- Carries a walking robot's leg round two body plates; swings 60° each way.
- Datum: swing axis, z = 0 at the downward face of a servo's disc horn, x outward.
- Horn: 20 mm disc, centring ring 8 x 1 mm, four M3 threads on a 14 mm circle.
- Upper bearing on the same axis: 8 mm outside, from z = 78.6 to 82.6, flange on top.
- Leg bracket: seats on the plane x = 37, four M3 holes at 16 mm across and 28 mm up, centred at z = 31.
- Body plates at z = 12.5 to 14 (20 mm radius) and 67.5 to 69 (16 mm radius). Screw heads reach down to z = 10, and a servo lead 24 mm outward.
- A rubber foot with an M4 stud goes underneath at x = 25.5. Landing gives it 300 N.
- Two 2.4 mm leads cross at x = 16 and are tied.
- 12 a year.

Horn below, bearing above and bracket outside make a U. I bend it from one 32 mm strip of 2 mm 5052-H32, which takes the 2 mm inside radius. The arms are 79 mm apart inside, which leaves 10 mm above the upper plate, and end in half rounds.

Bending cannot hold two holes on one axis closely enough for a servo shaft. So horn eye and bearing seat are reamed to 8.05 mm in one pass after bending. The seat has a small lead-in from above.

Landing decides the thickness. The rubber foot pushes up on the floor with 300 N, between horn and back. I estimate 150 MPa in the floor, still to be tested, against a yield of about 190.

Two holes beside the horn take the cable tie. Two more, high in the back, are spare.

CAD program (FreeCAD, mm):

```python
"""Hip yoke. On the swing axis, with the face that meets the horn at z = 0."""

import math
import FreeCAD as App
import Part
from FreeCAD import Vector

PLATE_T = 2
BEND_R = 2
M3_CLEAR = 3.4
LEAD_IN = 0.3
M4_CLEAR = 4.5
HORN_FACE = 14
HORN_PCD = 14
BEARING_SEAT = 8.05
LOWER_TOP = 85
LIFT_Z = 102
YOKE_W, YOKE_BACK, YOKE_H = 32, 37, 79
YOKE_FLOOR = LOWER_TOP - HORN_FACE
TIE_HOLES, TIE_Z = 12, 136
LEAD_TIE_OUT, LEAD_TIE_ASIDE = 16, 8  # the thigh's two leads cross the top of the yoke's floor, and are tied there
BUFFER_OUT = 25.5
CROSS_BOLTS = (16, 28)
TIE_T = 1
TIE_GAP = 5
HORN_SCREWS = [App.Rotation(Vector(0, 0, 1), angle).multVec(Vector(HORN_PCD / 2, 0, 0)) for angle in (0, 90, 180, 270)]


def floor_hole(diameter, x, y):
    return Part.makeCylinder(diameter / 2, PLATE_T, Vector(x, y, -PLATE_T))


def back_hole(diameter, y, z):
    return Part.makeCylinder(diameter / 2, PLATE_T, Vector(YOKE_BACK - PLATE_T, y, z), Vector(1, 0, 0))


def horn_seat():
    """Four M3 on a 14 mm circle for a 25T disc horn, and the reamed eye for its centring ring."""
    return [floor_hole(BEARING_SEAT, 0, 0)] + [floor_hole(M3_CLEAR, p.x, p.y) for p in HORN_SCREWS]


def yoke_floor_holes():
    """About the swing axis: two for the cable tie, and one for the buffer's stud."""
    aside = (TIE_GAP + TIE_T) / 2
    return [
        floor_hole(M3_CLEAR, LEAD_TIE_OUT - aside, LEAD_TIE_ASIDE),
        floor_hole(M3_CLEAR, LEAD_TIE_OUT + aside, LEAD_TIE_ASIDE),
        floor_hole(M4_CLEAR, BUFFER_OUT, 0),
    ]


def bent_line(back, tip, low, high, radius):
    """Three sides of a U in XZ, with its two corners rounded."""
    way = math.copysign(1, tip - back)
    start = back + way * radius
    mid = radius * (1 - math.sqrt(0.5))
    a, b = Vector(start, 0, low), Vector(back, 0, low + radius)
    c, d = Vector(back, 0, high - radius), Vector(start, 0, high)
    return [
        Part.LineSegment(Vector(tip, 0, low), a).toShape(),
        Part.Arc(a, Vector(back + way * mid, 0, low + mid), b).toShape(),
        Part.LineSegment(b, c).toShape(),
        Part.Arc(c, Vector(back + way * mid, 0, high - mid), d).toShape(),
        Part.LineSegment(d, Vector(tip, 0, high)).toShape(),
    ]


def channel(back, tip, low, high):
    """Section of a bent U in XZ: back is the x of its outer face, low and high are its inner faces."""
    way = math.copysign(1, tip - back)
    inner = back + way * PLATE_T
    outside = bent_line(back, tip, low - PLATE_T, high + PLATE_T, BEND_R + PLATE_T)
    inside = bent_line(inner, tip, low, high, BEND_R)
    ends = [
        Part.LineSegment(Vector(tip, 0, low - PLATE_T), Vector(tip, 0, low)).toShape(),
        Part.LineSegment(Vector(tip, 0, high), Vector(tip, 0, high + PLATE_T)).toShape(),
    ]
    return Part.Face(Part.Wire(Part.sortEdges(outside + inside + ends)[0]))


# The channel is longer and wider than the yoke, and the outline trims it
section = channel(YOKE_BACK, -YOKE_W, 0, YOKE_H)
yoke = section.translated(Vector(0, -YOKE_W, 0)).extrude(Vector(0, 2 * YOKE_W, 0))

half = YOKE_W / 2
bottom = -2 * PLATE_T
end = YOKE_BACK + PLATE_T
outline = Part.Wire([
    Part.Arc(Vector(0, half, bottom), Vector(-half, 0, bottom), Vector(0, -half, bottom)).toShape(),
    Part.LineSegment(Vector(0, -half, bottom), Vector(end, -half, bottom)).toShape(),
    Part.LineSegment(Vector(end, -half, bottom), Vector(end, half, bottom)).toShape(),
    Part.LineSegment(Vector(end, half, bottom), Vector(0, half, bottom)).toShape(),
])
yoke = yoke.common(Part.Face(outline).extrude(Vector(0, 0, YOKE_H + 4 * PLATE_T)))

holes = horn_seat() + yoke_floor_holes()
for y in (-CROSS_BOLTS[0] / 2, CROSS_BOLTS[0] / 2):
    for z in (-CROSS_BOLTS[1] / 2, CROSS_BOLTS[1] / 2):
        holes.append(back_hole(M3_CLEAR, y, LIFT_Z - YOKE_FLOOR + z))
for y in (-TIE_HOLES / 2, TIE_HOLES / 2):
    holes.append(back_hole(M3_CLEAR, y, TIE_Z - YOKE_FLOOR))
holes.append(Part.makeCylinder(BEARING_SEAT / 2, PLATE_T, Vector(0, 0, YOKE_H)))
holes.append(Part.makeCone(BEARING_SEAT / 2, BEARING_SEAT / 2 + LEAD_IN, LEAD_IN, Vector(0, 0, YOKE_H + PLATE_T - LEAD_IN)))
for hole in holes:
    yoke = yoke.cut(hole)

result = yoke.removeSplitter()
Part.show(result)
```
